The steering servo of an airboat stands on a ledge at the side of the propeller guard. Design the ledge.

Origin: centre of the front hoop; x to port, y aft, z up.

- Two hoops, 312 mm outside radius and 20 mm wide, stand at y = 0 and y = 125. Fix to their outsides with 4 mm rivets, at 60 and 55.5 degrees to port of the crown.
- The servo stands on two feet, each 24 mm across x and 10 mm along y, on a level face at z = 131. M4 screws come up from below at x = 285 and 295, at y = 145.4 and 194.9.
- If a rudder jams, the steering rod pulls with 80 N across the boat, 85 mm above that face.
- Wet, with engine vibration.
- Five a year.

The servo's feet lie behind the rear hoop, so the ledge has to reach aft as a tongue. The jammed rod twists that tongue with 80 x 87 = 7,000 N mm. Its neck is 28 mm wide. In 3 mm sheet the shear stress is about 87 MPa, against about 110 for aluminium 5052-H32; in 2 mm it would be near 190, so I take 3 mm.

One laser-cut blank with two folds does the rest. A flat sheet touches a round hoop along one line only, so the seat has a 4.5 degree crease between two flats. Each flat touches the hoops at its own row of rivets. Below the seat, a 60 degree fold brings the sheet level.

The ledge is 30 mm wide beside the hoops. Behind them it widens inboard to 44 mm, under the servo's feet, and ends at y = 202.

CAD program (build123d, mm):

```python
"""Servo shelf. Two flats, each riveted where it touches the hoops, and a level ledge."""

import math
from build123d import *

HIGH = (Align.CENTER, Align.CENTER, Align.MAX)
FLIP = Rot(180, 0, 0)
SIDES = (1, -1)
THICK = 3
CLEAR = {3: 3.4, 4: 4.5, 5: 5.5, 6: 6.6}  # clearance holes
RIVET_HOLE = 4.1


def sin(degrees):
    return math.sin(math.radians(degrees))


def cos(degrees):
    return math.cos(math.radians(degrees))


def tan(degrees):
    return math.tan(math.radians(degrees))


def drill(places, d, depth, piece=Location()):
    """Holes at the fasteners' places; piece is where the drilled piece stands among them."""
    with Locations(*[piece.inverse() * place * Pos(0, 0, 0.5) for place in places]):
        Cylinder(d / 2, depth + 0.5, align=HIGH, mode=Mode.SUBTRACT)


def pad(plane, across, along, through, radius=0, mode=Mode.ADD):
    """A rectangle between two pairs of limits on the plane, extruded between a third pair."""
    with BuildSketch(plane.offset(through[0])) as outline:
        with Locations((sum(across) / 2, sum(along) / 2)):
            Rectangle(abs(across[1] - across[0]), abs(along[1] - along[0]))
        if radius:
            fillet(outline.vertices(), radius)
    extrude(outline.sketch, amount=through[1] - through[0], dir=plane.z_dir, mode=mode)


def flange(start, end, up, t, *legs):
    """An edge flange on a sheet of thickness t. start to end is the edge on the underside, with the sheet on its left.
    Each leg is (bend toward up, straight length) or (bend, length, inside radius); the usual radius is t."""
    start, edge = Vector(start), Vector(end) - Vector(start)
    plane = Plane(origin=start, x_dir=edge.cross(Vector(up)), z_dir=-edge)
    with BuildSketch(plane) as section:
        with BuildLine():
            tips = []
            for height in (0, t):
                at, heading = Vector(0, height), 0
                for bend, length, *inside in legs:
                    radius = (inside[0] if inside else t) + (t - height if bend > 0 else height)
                    JernArc(at, (cos(heading), sin(heading)), radius, bend)
                    heading += bend
                    centre = at + Vector(-sin(heading - bend), cos(heading - bend)) * math.copysign(radius, bend)
                    at = centre - Vector(-sin(heading), cos(heading)) * math.copysign(radius, bend)
                    if length:
                        Line(at, at := at + Vector(cos(heading), sin(heading)) * length)
                tips.append(at)
            Line((0, 0), (0, t))
            Line(*tips)
        make_face()
    extrude(section.sketch, amount=edge.length, dir=edge.normalized())


SERVO_HOLE_XS = (-34.85, 14.65)
SERVO_HOLE_Y = 5
HOOP_R = 312
HOOP_W = 20
HOOP_GAP = 125


def on_hoop(angle, y=0, proud=0):
    """A place on the outside of a hoop, so many degrees to port of its crown."""
    return Rot(0, angle, 0) * Pos(0, y, HOOP_R + proud)


SHELF_ANGLE, SHELF_CREASE, SHELF_Z, SHELF_X, SHELF_END = 60, 4.5, 128, 320, 202
SHELF_RIVETS = [on_hoop(angle, y, THICK) for angle in (SHELF_ANGLE, SHELF_ANGLE - SHELF_CREASE) for y in (0, HOOP_GAP)]
PILLAR_H = 40
PILLAR_W = 24
STEER_X = 290
STEER_Y = 160
STEER_SERVO = Pos(STEER_X, STEER_Y, SHELF_Z + THICK + PILLAR_H) * Rot(0, 0, -90)
PILLARS = [STEER_SERVO * Pos(x, 0, 0) * Rot(0, 0, turned) for x, turned in zip(SERVO_HOLE_XS, (180, 0))]
PILLAR_SCREWS = [pillar * Pos(0, s * SERVO_HOLE_Y, -PILLAR_H - THICK) * FLIP for pillar in PILLARS for s in SIDES]

seat = on_hoop(SHELF_ANGLE)
corner = (HOOP_R * cos(SHELF_ANGLE) - SHELF_Z) / sin(SHELF_ANGLE)
spare, crease = 2 * THICK * tan(SHELF_ANGLE / 2), (HOOP_R - THICK) * tan(SHELF_CREASE / 2)
level = HOOP_R * sin(SHELF_ANGLE) + corner * cos(SHELF_ANGLE) + spare
ends = (-HOOP_W / 2, HOOP_GAP + HOOP_W / 2)
with BuildPart() as shelf:
    pad(Plane(seat), (-crease, corner - spare), ends, (0, THICK))
    flange(*[(seat * Pos(-crease, y, 0)).position for y in ends[::-1]], Plane(seat).z_dir, THICK, (-SHELF_CREASE, crease + 9))
    flange(*[(seat * Pos(corner - spare, y, 0)).position for y in ends], Plane(seat).z_dir, THICK, (SHELF_ANGLE, SHELF_X - level))
    pad(Plane.XY, (level + 2, SHELF_X), (HOOP_GAP, SHELF_END - 10), (SHELF_Z, SHELF_Z + THICK))
    pad(Plane.XY, (STEER_X - PILLAR_W / 2 - 2, SHELF_X), (ends[1] + 3, SHELF_END), (SHELF_Z, SHELF_Z + THICK), 4)
    drill(SHELF_RIVETS, RIVET_HOLE, 4)
    drill(PILLAR_SCREWS, CLEAR[4], 4)

result = shelf.part
```
